Both ends of a robot's aluminium hood need closing, by one shape. Sizes run left from the hood's right inner face and up from the underside of its base plate.

- Hood, inside: 153 mm wide and 168 mm high, with 2 mm radii in its top corners.
- In front a boom passes, from 93 to 143 mm left and 10 to 110 mm up, with a rib on top to 112 mm.
- A moving belt passes both ends, 65.5 to 81.5 mm left, 35 to 85 mm up.
- In front a stop's foot lies on the boom, 105.5 to 125.5 mm left and up to 125 mm with its screws.
- At the rear pass an upright plate, 143 to 153 mm left and up to 110 mm, the base plate from 60.5 mm leftward, and two motor cables, one of 6 mm from 103.4 to 109.4 mm left and one of 8 mm from 120.6 to 128.6 mm left, both with their middles 135 mm up.
- The hood is lowered over all this.
- Rain and chaff; 300 pieces a year.

Because the hood comes down from above, every opening has to be open at the bottom. One large cut-out runs from the left edge to 59.5 mm and up to 112 mm. It passes the boom, the upright plate and the belt, with 6 mm beside the belt and 1 mm beside the base plate.

A 32 mm wide notch rises from it to 153 mm, from 100 to 132 mm left. At the rear it lets the motor cables through, with 3.4 mm beside each, and in front it passes the stop's foot and the boom's rib. A 28 mm notch, even about the boom's middle, would begin at 104 mm, and its edge would run 0.6 mm into the 6 mm cable. The motor's shell close behind has such a notch, so its designer is asked to begin it at 100 mm left too. The price of a common shape is a small open window above the boom in front. A larger opening stays round the belt, 33.5 mm wide beside the boom and 102 mm high above the base plate. Rain and chaff driven from in front can enter there, and what stands behind must bear them.

What remains fills the hood's inside, 153 × 168 mm, with its 2 mm corners. The piece is flat 5052 sheet, 2 mm thick, laser-cut and welded into the hood, then coated with it.

The model, in FreeCAD:

```python
"""Hood end. Closes the hood round boom, belt and stop.

Left is -x. x = 0 is the hood's right outer face, so the right inner face lies at x = -2; z = 0 is the underside of the base plate.
"""

import FreeCAD as App
import Part
from FreeCAD import Vector

WORM_W = 56
SLEEVE_OUT = 3.5
COVER_T = 2
HEAD_LEFT = -157
HEAD_H = 170
WEB_H = 110
BOOM_W = 50
BOOM_X = -120
PULLEY_W = 20
BELT_X = WORM_W + SLEEVE_OUT + (PULLEY_W - BOOM_W) / 2  # from the middle of the boom
STOP_H = 40


def edges_along_y(shape):
    return [e for e in shape.Edges if e.BoundBox.YLength > COVER_T / 2]


def patch(xs, zs, r=0):
    box = Part.makeBox(xs[1] - xs[0], COVER_T, zs[1] - zs[0], Vector(xs[0], -COVER_T, zs[0]))
    return box.makeFillet(r, edges_along_y(box)) if r else box


TUNNEL_RIGHT = BOOM_X + BELT_X + 14

part = patch((HEAD_LEFT + COVER_T, -COVER_T), (0, HEAD_H - COVER_T))
part = part.makeFillet(COVER_T, [e for e in edges_along_y(part) if e.CenterOfMass.z > HEAD_H / 2])
part = part.cut(patch((HEAD_LEFT - 10, TUNNEL_RIGHT), (-10, WEB_H + 2), 3))
part = part.cut(patch((BOOM_X - 14, BOOM_X + 18), (0, WEB_H + STOP_H + 3), 3))  # wider on the right, for the 6 mm motor cable

result = part.removeSplitter()
Part.show(result)
```
